- We need a closure for the open end of a robot arm's shoulder hub. Behind it are wiring and plugs that a fitter must reach now and then.
- Seat: a flat milled ring, 150 mm outside and 120 mm inside. Four M4 threads, 8.5 mm deep, lie on a 132 mm circle at 45° to the axes.
- The hub ends as part of a ball of 77 mm radius, whose centre lies 16.3 mm behind the seat and 0.5 mm off the ring's axis, toward the arm's elbow. The closure should carry that surface on without a step.
- It bears none of the arm's load, but people work beside it, knock against it and push it by hand. No screw head or sharp edge may stand out.
- It moves with the arm at up to 130°/s. Dry hall, IP20.
- 600 a year.

At 600 a year, with a domed visible surface, a moulded ABS shell suits: it is tough against knocks and coloured through. The wall is 3 mm throughout, with the inside at a radius of 74 mm.

The seat cuts the ball 16.3 mm in front of its centre, so the wall already leans inward by asin(16.3/77) = 12° at the rim. The shell comes off the core without slides, and stands 77 − 16.3 = 61 mm high.

The four screws sit at the bottom of deep pockets, on 3 mm of plastic. Each pocket is 9 mm wide at its floor for the 7 mm head and opens outward with a slight draft. A 2 mm wall round it joins the shell. At 66 mm from the centre the ball is about 23 mm high, so the heads lie far below the surface. The clearance holes are 4.5 mm.

Left as it is cut, the wall between pocket and ball would taper to an edge of about 24° on the outer side of each pocket, where hands push and no sharp edge may stand out. The mouth of each pocket is therefore rounded to a radius of 0.5 mm. That lowers the lip by 2 mm, to about 12 mm above the seat, which is still 5 mm above the heads.

The screws fit in four positions, but the ball's centre is 0.5 mm off the middle of their circle, so the cap is flush in only one of them. Turned half round, it steps by 0.9 mm. An arrow moulded inside the top of the shell, along the program's +y, therefore shows the side that faces the elbow. It is 12 mm long and stands up to 0.7 mm out of the wall, and it comes straight off the core.

CAD program (CadQuery, mm):

```python
"""Shoulder cap."""

import math
import cadquery as cq

COVER_WALL = 3
OVERRUN = 8  # a skin runs this far past the face at which it is cut off
SHOULDER_SEAM = -101
SHOULDER_HUB = (81, 77, -300)


def facing(y, z, degrees):
    """A plane through (0, y, z) that looks so many degrees up from +y."""
    return cq.Plane((0, y, z), (1, 0, 0), (0, math.cos(math.radians(degrees)), math.sin(math.radians(degrees))))


SHOULDER_CAP_SEAT = facing(-239, -3, 189)
CORNERS = (45, 135, 225, 315)
SHOULDER_CAP_RIM = 75
COVER_SCREW, COVER_SCREW_INSET, COVER_POCKET, POCKET_WALL, MOULD_DRAFT = 4, 9, 4.5, 2, 1.5
LIP_ROUND = 0.5  # hands push where the wall between pocket and ball runs out
ARROW = [(4, 6), (1, 1), (3, 1), (3, -6), (5, -6), (5, 1), (7, 1)]  # it points to the elbow, and lies just beside the seam of the ball's surface
ARROW_HEIGHT = 0.7
CLEARANCE = {2: 2.4, 2.5: 2.9, 3: 3.4, 4: 4.5, 5: 5.5, 6: 6.6, 8: 9}


def polar(radius, degrees):
    return radius * math.cos(math.radians(degrees)), radius * math.sin(math.radians(degrees))


def hub_skin(hub, seam, wall=0.0):
    """A hub: a cone from the seam that runs into a ball."""
    radius, ball, centre = hub[0] - wall, hub[1] - wall, hub[2] + hub[1]
    length = seam + OVERRUN - centre
    lean = math.degrees(math.acos(ball / math.hypot(radius, length)) - math.atan2(length, radius))
    on_ball = [(centre - y, -x) for x, y in (polar(ball, a) for a in (lean, 45))]
    return (
        cq.Workplane("YZ")
        .moveTo(*on_ball[0])
        .threePointArc(on_ball[1], (centre - ball, 0))
        .lineTo(seam + OVERRUN, 0)
        .lineTo(seam + OVERRUN, -radius)
        .close()
        .revolve(360, (0, 0, 0), (1, 0, 0))
    )


def dome(wall, z):
    """The part of the shoulder's hub that lies over height z of the cap's seat."""
    skin = hub_skin(SHOULDER_HUB, SHOULDER_SEAM, wall).val().moved(SHOULDER_CAP_SEAT.location.inverse)
    over = cq.Workplane(origin=(0, 0, z)).box(400, 400, 200, centered=(True, True, False))
    return cq.Workplane(obj=skin).intersect(over)


def screw_cups(points, radius, z):
    """Cones about the screws, from z up through the shell."""
    height = 90
    cone = cq.Solid.makeCone(radius, radius + height * math.tan(math.radians(MOULD_DRAFT / 2)), height)
    return cq.Workplane(origin=(0, 0, z)).pushPoints(points).eachpoint(lambda loc: cone.moved(loc))


screws = [polar(SHOULDER_CAP_RIM - COVER_SCREW_INSET, degrees) for degrees in CORNERS]

outside = (
    dome(0, 0)
    .cut(screw_cups(screws, COVER_POCKET, COVER_WALL))
    .cut(cq.Workplane().pushPoints(screws).circle(CLEARANCE[COVER_SCREW] / 2).extrude(COVER_WALL))
)

# Rounds the mouths of the screws' pockets: the edges of their cones that lie above the heads.
outside = (
    outside.faces("%CONE")
    .edges()
    .filter(lambda e: e.BoundingBox().zmin > COVER_WALL + COVER_SCREW)
    .fillet(LIP_ROUND)
)

room = dome(COVER_WALL, -1).cut(screw_cups(screws, COVER_POCKET + POCKET_WALL, -2))

# Leaves an arrow standing out of the shell's top, on its inner side.
floor = room.val().BoundingBox().zmax - ARROW_HEIGHT
room = room.cut(cq.Workplane(origin=(0, 0, floor)).polyline(ARROW).close().extrude(OVERRUN))

result = outside.cut(room)
```
